- Holds the bearings of a robot's arm shaft behind a 2 mm steel bracket.
- Datum: shaft axis and the bracket's inner face.
- Bearings: two of 12 × 24 × 6, the outer one level with the bracket, the other's far face 25 in. A spacer between their outer rings is supplied.
- Bracket: 20 opening; 3.4 holes on a 32 circle at 60, 180 and 300°; a hole and a slot for 4 mm dowels on the same circle at 120 and 240°. A gear mesh depends on this position.
- Angle sensor at the inner end: two M3 screws 32 apart, turned 45° one way on the left arm and the other way on the right. One part should serve both.
- Load: 80 N at the arm's tip, inward or outward along the shaft's direction, tilts the shaft with 13.5 N·m.
- Two per robot; 4,000 yearly.

Both bearings must share one line, so their seats are a single 24 mm bore, turned in the same clamping as the face on the bracket. It runs 25 mm deep to a 3 mm ledge, which stops the inner bearing; the bracket closes the other end.

Turned from aluminium bar, the body is 40 mm across and 28 long. That leaves 8 mm round the bore, enough for M3 threads on the 32 mm circle. The 13.5 N·m tries to lift the housing off the bracket over its edge. With the 80 N pushing inward as well, the worst of the three screws sees about 340 N, which its thread carries.

The screws need clearance, so they cannot set the gear mesh. Two dowels pressed 7 mm deep do that.

The inner end has four threaded holes, at 45° to either side. Each arm uses its own pair, so left and right need no separate parts.

The model, in build123d:

```python
"""Shoulder housing."""

import math
from build123d import *

PLATE = 3
EDGE_BREAK = 0.5
DOWEL = (4, 10)  # two of them locate each piece that sets a gear mesh or a bearing's line
DOWEL_PRESS = 0.02  # a dowel's hole is reamed this much under size
DOWEL_TIGHT = DOWEL[0] - DOWEL_PRESS
FLIPPER_RANGE = (-90, 180)
MID_SWING = sum(FLIPPER_RANGE) / 2
SENSOR_EARS = 32
SHOULDER_BEARING = (12, 24, 6, 15.8)  # 6901
SHOULDER_HOUSING, LEDGE = (40, 28), 3


def polar(radius, angle):
    return radius * math.cos(math.radians(angle)), radius * math.sin(math.radians(angle))


def turned(*outline):
    """A solid of revolution about z. The outline holds (radius, height) points and lists of them: three make an arc, more a spline."""
    runs = [item if isinstance(item, list) else [item] for item in outline]
    with BuildPart() as solid:
        with BuildSketch(Plane.XZ):
            with BuildLine():
                for run, following in zip(runs, runs[1:] + runs[:1]):
                    if len(run) > 1:
                        (ThreePointArc if len(run) == 3 else Spline)(*run)
                    Line(run[-1], following[0])
            make_face()
        revolve(axis=Axis.Z)
    return solid.part


def holes(plane, diameter, points, depth=PLATE):
    with Locations(plane), Locations(*points):
        Cylinder(diameter / 2, 2 * depth, mode=Mode.SUBTRACT)


HOUSING_SCREWS = [polar(SENSOR_EARS / 2, angle) for angle in (60, 180, 300)]
HOUSING_DOWELS = [polar(SENSOR_EARS / 2, angle) for angle in (120, 240)]
HOUSING_SENSOR_SCREWS = [polar(SENSOR_EARS / 2, ear + side * MID_SWING) for side in (-1, 1) for ear in (0, 180)]  # a pair for each shoulder
TAPPED = {3: 6, 4: 10}  # depth of blind threads
DOWEL_DEPTH = DOWEL[1] - PLATE


def stepped(start, *steps, edge=EDGE_BREAK):
    """The (radius, z) outline of a shaft from (diameter, end) steps. Its two ends are chamfered, and so is a step down that has a third value, the chamfer."""
    points, z = [], start
    for diameter, end, *broken in steps:
        points += [(diameter / 2, z), *([(diameter / 2, end - broken[0]), (diameter / 2 - broken[0], end)] if broken else [(diameter / 2, end)])]
        z = end
    (r0, z0), (r1, z1) = points[0], points[-1]
    return [(r0 - edge, z0), (r0, z0 + edge), *points[1:-1], (r1, z1 - edge), (r1 - edge, z1)]


def bearing_seat(bearing, length):
    """The bore of a housing from its open end at z = 0 to the ledge that stops the far bearing."""
    r = bearing[1] / 2
    return [(r + EDGE_BREAK, 0), (r, EDGE_BREAK), (r, length - LEDGE), (r - 2, length - LEDGE), (r - 2, length)]


diameter, length = SHOULDER_HOUSING
with BuildPart() as housing:
    add(turned(*stepped(0, (diameter, length)), *bearing_seat(SHOULDER_BEARING, length)[::-1]))
    holes(Plane.XY, 3, HOUSING_SCREWS, TAPPED[3])
    holes(Plane.XY, DOWEL_TIGHT, HOUSING_DOWELS, DOWEL_DEPTH)
    holes(Plane.XY.offset(length), 3, HOUSING_SENSOR_SCREWS, TAPPED[3])

result = housing.part
```
